One disc turns the three hooks that lock a diving sphere's hatch. It sits on the handwheel spindle, on the cabin side, in damp salty air.

- Spindle end 20 mm, with a 6 × 6 key 40 mm long that starts 2 mm below the shoulder the disc rests on. A handwheel hub follows directly and needs at least 20 mm of the key.
- Torque: 34 N m by hand.
- Three links, 120° apart, on a 40 mm crank radius, 2 kN each. The first is in line with the key, which sets the disc to the spindle's stops. Their M12 × 35 screws come from below through 22 mm of ball and spacer.
- Turn: 80° between locked and open. A sprung plunger above, 38 mm off the axis, must hold both positions. It has a 90° cone with a 4 mm tip and presses with 58 to 73 N. When locked it stands 100° from the first link, when open 20°, both counterclockwise seen from above.
- One is needed.

Thickness comes from the key and the screws. At 20 mm the disc holds 18 mm of the key and leaves 22 mm to the wheel, and the 13 mm of screw that reach it stay inside. At 34 N m the key carries 3.4 kN, about 90 MPa on its side in the disc.

It is turned from 316, which needs no coating in salty air, to 110 mm. That leaves 9 mm of metal outside the M12 threads. The keyway is broached.

Two conical dimples, 12 mm wide and 4 mm deep, match the plunger at 20° and 100°. With 58 N on a 45° flank at 38 mm they hold the disc still up to 2.2 N m before friction, and at 73 N they let it go at 2.8 N m. They end under 2 mm from the neighbouring threads, so they can't be wider. A 4 mm hole through each keeps the tip from bottoming.

CAD program (build123d, mm):

```python
"""Lock disc."""

import math
from build123d import *

LEAD_IN = 0.6
SMALL_KEY = dict(b=6, h=6, length=40, shaft=3.5, hub=2.8)  # DIN 6885 A
SPINDLE_END = 20
LOCK_TURN = 80
CRANK_R = 40
LOCK_DISC_D = 110
LOCK_DISC_T = 20
ROD_END = 12
DETENT_R = 38
DETENT_AT = 100
DIMPLE_D, DETENT_TIP = 12, 4
DETENT_LIFT = (DIMPLE_D - DETENT_TIP) / 2
UNDER = (Align.CENTER, Align.CENTER, Align.MAX)
CUT = Mode.SUBTRACT


def sin(a):
    return math.sin(math.radians(a))


def cos(a):
    return math.cos(math.radians(a))


def polar(r, a):
    return (r * cos(a), r * sin(a))


def circle_of(r, count, start=0):
    return [polar(r, start + 360 * k / count) for k in range(count)]


def bore(d, depth):
    """A flat-bottomed hole down from each current place."""
    Cylinder(d / 2, depth, align=UNDER, mode=CUT)


def lead_in(d, z):
    """A chamfer at the mouth of a bore on the z axis, which opens upward at z."""
    with Locations((0, 0, z)):
        Cone(d / 2 - LEAD_IN, d / 2 + LEAD_IN, 2 * LEAD_IN, align=UNDER, mode=CUT)


def holes(places, d):
    """Round holes in the current sketch."""
    with Locations(*places):
        Circle(d / 2, mode=CUT)


def keyway(d, key, angle=0):
    """A hub's bore and keyway in the current sketch."""
    Circle(d / 2, mode=CUT)
    Rectangle(d / 2 + key["hub"], key["b"], rotation=angle, align=(Align.MIN, Align.CENTER), mode=CUT)


DIMPLES = [polar(DETENT_R, DETENT_AT - turn) for turn in (0, LOCK_TURN)]

with BuildPart() as disc:
    with BuildSketch():
        Circle(LOCK_DISC_D / 2)
        keyway(SPINDLE_END, SMALL_KEY)
        holes(circle_of(CRANK_R, 3), ROD_END)
    extrude(amount=LOCK_DISC_T)
    lead_in(SPINDLE_END, LOCK_DISC_T)
    with Locations(*[(*p, LOCK_DISC_T) for p in DIMPLES]):
        Cone(DETENT_TIP / 2, DIMPLE_D / 2, DETENT_LIFT, align=UNDER, mode=CUT)
        bore(DETENT_TIP, LOCK_DISC_T)

result = disc.part
```
